- 240 a year, four for each magnetic crawler that climbs steel tanks.
- Rim: aluminium, 278 mm across and 50 wide, with a groove in the middle of its width, 10 wide, down to 244 across. Its two outer corners are chamfered by 0.5.
- The axle must ride 150 mm above the wall.
- Load on one wheel: 3.3 kN, mostly from magnets. The machine turns by skidding, which at a friction of 0.8 puts about 2.0 kN sideways and 1.7 kN along the tread.
- The magnets hang close to the wall. Their height can be reset for up to 4 mm of tread wear, no more.
- It must stay on the rim if an edge starts to peel.
- Surroundings: rust, water, steel dust.

The magnets can't tolerate a tyre that sinks much, so it is solid: 11 mm of natural rubber between the 278 mm rim and a 300 mm tread. At 240 a year a mould is justified, and the rubber is vulcanised straight onto the rim.

Pressed in by 1 mm, the tyre touches the wall over about 35 × 50 mm. There, 2.0 kN sideways and 1.7 kN along the tread, together 2.6 kN, put some 1.5 MPa on the bond, and a vulcanised bond holds several. The rubber also fills the rim's groove, 17 mm deep, and that key keeps the tyre in place if the bond fails at an edge.

The tread has 50 chevron grooves, each trailing by 10° from the middle to the edge. They are 4 mm deep in the middle and at the edges of the tread. Once they are gone there, the magnets' adjustment is used up, with 7 mm of rubber still on the rim. Their flanks lean by 38° so that four tread segments can draw outward; at the ends of a segment the rubber has to give a little.

CAD program (CadQuery, mm):

```python
"""Tyre."""

import math
import cadquery as cq

EDGE = 0.5  # chamfer on the rim's outer corners, which the rubber covers
WHEEL_D, WHEEL_WIDTH = 300, 50
RIM_D = 278
RIM_KEY = (244, 10)  # root and width of the groove into which the tyre is moulded
LUGS, LUG_SWEEP = 50, 10  # each chevron trails by this angle from apex to edge
GROOVE_DEPTH, GROOVE_ROOT, GROOVE_FLANK = 4, 2.5, 38


def chevron():
    """One groove of the tread, with its apex on +x and z = 0 in the wheel's middle."""
    root, rise, sweep = WHEEL_D / 2 - GROOVE_DEPTH, 2 * GROOVE_DEPTH, math.radians(LUG_SWEEP)
    mouth = GROOVE_ROOT / 2 + rise * math.tan(math.radians(GROOVE_FLANK))
    flanks = cq.Wire.makePolygon(
        [
            cq.Vector(root, -GROOVE_ROOT / 2, 0),
            cq.Vector(root + rise, -mouth, 0),
            cq.Vector(root + rise, mouth, 0),
            cq.Vector(root, GROOVE_ROOT / 2, 0),
        ],
        close=True,
    )
    run = cq.Vector(root * (math.cos(sweep) - 1), -root * math.sin(sweep), WHEEL_WIDTH / 2)
    cut = cq.Solid.extrudeLinear(cq.Face.makeFromWires(flanks), run * 1.1)
    return cq.Workplane(obj=cut).mirror("XY", union=True)


def make_tyre():
    """Solid rubber, vulcanised onto the rim and keyed in its groove against the side force of a turn; z = 0 is its middle."""
    tread, side = chevron().val(), WHEEL_WIDTH / 2
    half = [
        (RIM_KEY[0] / 2, RIM_KEY[1] / 2),
        (RIM_D / 2, RIM_KEY[1] / 2),
        (RIM_D / 2, side - EDGE),
        (RIM_D / 2 - EDGE, side),
        (WHEEL_D / 2, side),
    ]
    grooves = cq.Workplane("XY").polarArray(0, 0, 360, LUGS).eachpoint(lambda loc: tread.moved(loc))
    return (
        cq.Workplane("XZ")
        .polyline([(r, -z) for r, z in half] + half[::-1])
        .close()
        .revolve(360, (0, 0, 0), (0, 1, 0))
        .cut(grooves)
    )


result = make_tyre()
```
